Everything inside a tabletop wafer aligner stands on this plate. Datum: underside centre, z up, places (x,y), mm.

Below: base plate, M5 at (±83,±34.5), 3 mm dowels at (-68,30), (82,-20); fan 40x40x10 at (59,6.5), M3 on 32 pitch, blowing down, its 7x5 plug passing up at (35,18); entry panel, M2.5 at (-59,19.5), (-85,9.5), (-85,-16), (-46,-13.5), with openings 27.5x20 at (-55.5,-28), 31x16 at (-66,-5), 12x16 at (-75.5,14), ø8.4 at (-63,11.5).

Above: posts, spigots ø10x2, M5 screws, at (±25,-36.5), (±56,36.5); M3 at (0,1), (±28,1), (60±6,-37); M4 earths at (-26,-24), (-26,-11).

Edges: covers round 182.7x88, M2.5 at z 9.5: front x -72.5, 1, 71; rear -71, -1, 72.5; left y 23.7, 31.3; right -30. Keep the front right corner free, 4x8. Connector plate against x -87.5, up to y 17: M3 at y -26, 12, z 9.

Posts bring 200 N. 300 yearly.

The plate must take threads in its edges and hide a 10 mm fan, so I make it 13 mm thick, milled from 6061. The fan's seat is 10.2 deep and open below, which leaves 2.8 mm above it for the fan's M3 threads and a 38 mm air duct.

Each post gets a 10.1 mm seat, 2.5 deep, on top, and a 10 mm counterbore, 5.5 deep, below for its screw head. The 5 mm between them carries the screw's pull. The spigot ends 0.5 mm above the seat's floor, so the post's shoulder bears on the top face.

A pocket 8 deep in the middle of the underside saves mass and leaves 5 mm, enough for the M3 and M4 threads there. Four windows, three of them overlapping, keep the plate open behind every cable opening. Their 3.2 mm corners suit a 6 mm cutter.

Underside, outline and dowel holes are cut in one set-up, so that the base plate lines up with the edges. The side holes follow in a jig. The plate is anodised with threads and earth points masked.

The model, in build123d:

```python
"""Floor plate."""

from build123d import *

HIGH = (Align.CENTER, Align.CENTER, Align.MAX)
PITCH = {2: 0.4, 2.5: 0.45, 3: 0.5, 4: 0.7, 5: 0.8}  # metric coarse threads
CLEAR = {2: 2.4, 2.5: 2.9, 3: 3.4, 4: 4.5, 5: 5.5}  # clearance holes
SHEET = 1.5
LEAD = 0.4  # lead-in chamfer of the threads for covers, connector plate and entry panel
DOWEL_TIGHT = 2.97
DOWEL_DRILL = 2.8


def grid(dx, dy, x=0, y=0):
    return [(x + i * dx / 2, y + j * dy / 2) for i, j in ((-1, -1), (1, -1), (1, 1), (-1, 1))]


def rect(x0, x1, y0, y1, r):
    """An outline: corners (x, y, radius), anticlockwise."""
    return [(x0, y0, r), (x1, y0, r), (x1, y1, r), (x0, y1, r)]


def centred(length, width, r, x=0, y=0):
    return rect(x - length / 2, x + length / 2, y - width / 2, y + width / 2, r)


BASE_T = 4
BASE_SCREWS = grid(166, 69)
BASE_DOWELS = [(-68, 30), (82, -20)]
FLOOR_DOWEL_DEPTH = 8
FAN_AT = (59, 6.5)
BLANK_SCREWS = [(-59, 19.5), (-85, 9.5), (-85, -16), (-46, -13.5)]
CASE_L = 186
CASE_W = 91
DECK_Z = 145
COVER_GAP = 0.15  # room for the brake's and the laser's scatter, at each end and edge of a cover
CORE_L, CORE_W, CORE_R = CASE_L - 2 * (SHEET + COVER_GAP), CASE_W - 2 * SHEET, 2  # what the covers lie against
SEAM_Y = 27.5
SEAM_SCREW = 3.8
FAR_SCREW_Y = -30
LEG_SCREWS = {"main": [(-1, SEAM_Y - SEAM_SCREW)], "rear": [(-1, -FAR_SCREW_Y), (1, -SEAM_Y - SEAM_SCREW)]}
SWING_ROOM = (4, 8)
COVER_SCREW_X, COVER_SCREW_Z = (-72.5, 1, 71), (13.5, 138.3)
COVER_THREAD = 5.2
PANEL_X = -89.5
PANEL_T = 2
PANEL_SCREW_Y, PANEL_SCREW_Z, PANEL_THREAD = (-26, 12), (13, 136.8), 7
FLOOR_T = 13
NOTCH_Y = 20.5
SWING_X, SWING_Y = CORE_L / 2 - SWING_ROOM[0], SWING_ROOM[1] - CORE_W / 2
CORE_OUTLINE = [(PANEL_X + PANEL_T, -CORE_W / 2, CORE_R), (SWING_X, -CORE_W / 2, 0.5), (SWING_X, SWING_Y, 3.2), (CORE_L / 2, SWING_Y, 0.5), (CORE_L / 2, CORE_W / 2, CORE_R),
                (-CORE_L / 2, CORE_W / 2, CORE_R), (-CORE_L / 2, NOTCH_Y, 0.5), (PANEL_X + PANEL_T, NOTCH_Y, 3.2)]  # of the floor plate
FLOOR_WINDOWS = [rect(-71, -40, -39, -17, 3.2), rect(-82.5, -49.5, -14, 4, 3.2), rect(-82.5, -57, -3, 17, 3.2), rect(-82.5, -68.5, 10, 22.5, 3.2)]  # open behind all four knock-outs
FLOOR_RELIEF, FLOOR_RELIEF_DEPTH = rect(-37, 35, -29, 34, 8), 8
FAN_S = 40
FAN_P = 32
FAN_SEAT, FAN_SEAT_DEPTH, FAN_DUCT = centred(FAN_S + 1, FAN_S + 1, 3.5, *FAN_AT), 10.2, 38  # open below: the fan is changed with the base plate off, and the rear cover too, to reach its plug
FAN_LEAD_SLOT = rect(30, 41, 15, 22, 3.2)
FAN_SCREWS = grid(FAN_P, FAN_P, *FAN_AT)
POSTS = [(-25, -36.5), (25, -36.5), (56, 36.5), (-56, 36.5)]
POST_SEAT_D, POST_SEAT_DEPTH, POST_SEAT_LEAD, POST_BORE_D, POST_BORE_DEPTH = 10.1, 2.5, 0.6, 10, 5.5
EARTH_SCREWS = [(-26, -24), (-26, -11)]
AXIS = (60, -16)
TOP_T = 12
TOP_Z = DECK_Z - TOP_T
STAY_Y = AXIS[1] - 11
STAY_HOLES = [(-6, -10), (6, -10)]
STAY_SCREWS, STAY_THREAD = [(AXIS[0] + x, STAY_Y + y) for x, y in STAY_HOLES], 5.5
CHASSIS_Y = 12
CHASSIS_SCREWS = [(x, CHASSIS_Y - 11) for x in (-28, 0, 28)]


def outline(corners):
    """A face from corners (x, y, radius)."""
    with BuildSketch() as sketch:
        Polygon(*[c[:2] for c in corners], align=None)
        for x, y, r in corners:
            if r:
                fillet(sketch.vertices().sort_by_distance((x, y, 0))[0], r)
    return sketch.sketch


def prism(corners, z, amount, mode=Mode.ADD, plane=Plane.XY):
    extrude(plane.offset(z) * outline(corners), amount, dir=plane.z_dir, mode=mode)


def on(z, points):
    return Locations(*[(x, y, z) for x, y in points])


def under(z, points):
    return Locations(*[Location((x, y, z), (180, 0, 0)) for x, y in points])


def drilled(d, depth):
    Cylinder(d / 2, depth, align=HIGH, mode=Mode.SUBTRACT)


def core_depth(d, depth):
    """How deep the tap drill goes for a blind thread."""
    return round(depth + 1.7 * PITCH[d], 1)


def tapped(d, depth):
    drilled(d, depth)
    drilled(d - PITCH[d], core_depth(d, depth))


def reamed(d, depth):
    """A blind hole for a dowel."""
    drilled(d, depth)
    drilled(DOWEL_DRILL, depth + 1)


def mouth(d, size):
    Cone(d / 2, d / 2 + size, size, align=HIGH, mode=Mode.SUBTRACT)


def facing(point, normal):
    return Location(Plane(point, z_dir=normal))


def cover_holes(cover, z, inset=0, end_gap=0):
    """Place and outward direction of one cover's screws at height z."""
    x, y = CASE_L / 2 - inset - end_gap, CASE_W / 2 - inset
    return [((sx, -y, z), (0, -1, 0)) for sx in COVER_SCREW_X] + [((end * x, sy, z), (end, 0, 0)) for end, sy in LEG_SCREWS[cover]]


def case_holes(z, inset=0, end_gap=0):
    """The same for both covers: the rear one is turned half round."""
    return [((s * p[0], s * p[1], z), (s * n[0], s * n[1], 0)) for cover, s in (("main", 1), ("rear", -1)) for p, n in cover_holes(cover, z, inset, end_gap)]


def panel_holes(z):
    """Place and outward direction of the connector plate's screws in the edge of a plate."""
    return [((PANEL_X + PANEL_T, y, z), (-1, 0, 0)) for y in PANEL_SCREW_Y]


def edge_threads(cover_z, panel_z):
    for d, depth, holes in ((2.5, COVER_THREAD, case_holes(cover_z, SHEET, COVER_GAP)), (3, PANEL_THREAD, panel_holes(panel_z))):
        with Locations(*[facing(*hole) for hole in holes]):
            tapped(d, depth)
            mouth(d, LEAD)


FLOOR_EDGE_Z, TOP_EDGE_Z = ((cover - z, panel - z) for cover, panel, z in zip(COVER_SCREW_Z, PANEL_SCREW_Z, (BASE_T, TOP_Z)))  # heights of the threads in each plate's edge

with BuildPart() as part:
    prism(CORE_OUTLINE, 0, FLOOR_T)
    for window in [*FLOOR_WINDOWS, FAN_LEAD_SLOT]:
        prism(window, 0, FLOOR_T, Mode.SUBTRACT)
    prism(FLOOR_RELIEF, 0, FLOOR_RELIEF_DEPTH, Mode.SUBTRACT)
    prism(FAN_SEAT, 0, FAN_SEAT_DEPTH, Mode.SUBTRACT)
    for d, places in ((FAN_DUCT, [FAN_AT]), (CLEAR[5], POSTS), (5, BASE_SCREWS), (4, EARTH_SCREWS), (3, FAN_SCREWS + CHASSIS_SCREWS)):
        with on(FLOOR_T, places):
            drilled(d, FLOOR_T)
    with on(FLOOR_T, POSTS):
        drilled(POST_SEAT_D, POST_SEAT_DEPTH)
        mouth(POST_SEAT_D, POST_SEAT_LEAD)
    with on(FLOOR_T, STAY_SCREWS):
        tapped(3, STAY_THREAD)
    with under(0, POSTS):
        drilled(POST_BORE_D, POST_BORE_DEPTH)
    with under(0, BASE_DOWELS):
        reamed(DOWEL_TIGHT, FLOOR_DOWEL_DEPTH)
    with under(0, BLANK_SCREWS):
        tapped(2.5, COVER_THREAD)
        mouth(2.5, LEAD)
    edge_threads(*FLOOR_EDGE_Z)

result = part.part
```
